So that a site crane can set a complete lifter on an upper floor, its boom needs one hoisting point on top, in the boom's midplane. The hoisted weight is about 7 kN, to be doubled for a snatch, and the hook may be up to 40 mm thick. Two vacuum pipes of 16 mm run along the boom, 17 mm to either side of the midplane and with their centres 35 mm above the top wall, and must not be touched by the hook; 150 are needed a year.

Only 18 mm is free between the pipes, so the eye is a single upright plate. At 10 mm thick it leaves 4 mm to each pipe.

The pipes' tops are 43 mm above the boom. I set the centre of a 50 mm hole at 71 mm, which puts its lower edge at 46 mm, so a hook in the hole stays above them.

The ring's outer radius is 45 mm, leaving 20 mm of steel all round. Across the hole the section is 2 × 20 × 10 = 400 mm², and 14 kN gives 35 MPa in S355.

From the ring the sides run out to a base 112 mm long, which spreads the weld along the boom's wall. The plate stands lengthwise, in the plane in which the machine swings if it hangs nose-up or nose-down. It is laser-cut complete, with no machining.

The part in FreeCAD (millimetres):

```python
"""Lifting eye. y runs along the boom and z up from its top wall; the plate lies between x = 0 and 10, so the boom's midplane is at x = 5."""

import math
import FreeCAD as App
import Part
from FreeCAD import Vector

PLATE = 10
EYE_RISE = 71
EYE_R = 45
EYE_HOLE = 50
EYE_BASE = 112
X = Vector(1, 0, 0)

# The sides run from the base corners tangent to the round top
out = math.atan2(EYE_RISE, -EYE_BASE / 2) - math.acos(-EYE_R / math.hypot(EYE_BASE / 2, EYE_RISE))
y = EYE_R * math.cos(out)
z = EYE_RISE + EYE_R * math.sin(out)

left = Vector(0, -EYE_BASE / 2, 0)
right = Vector(0, EYE_BASE / 2, 0)
start = Vector(0, y, z)
top = Vector(0, 0, EYE_RISE + EYE_R)
end = Vector(0, -y, z)

outline = Part.Wire([
    Part.LineSegment(left, right).toShape(),
    Part.LineSegment(right, start).toShape(),
    Part.Arc(start, top, end).toShape(),
    Part.LineSegment(end, left).toShape(),
])
plate = Part.Face(outline).extrude(X * PLATE)

hole = Part.makeCylinder(EYE_HOLE / 2, PLATE + 2, Vector(-1, 0, EYE_RISE), X)

result = plate.cut(hole)
Part.show(result)
```
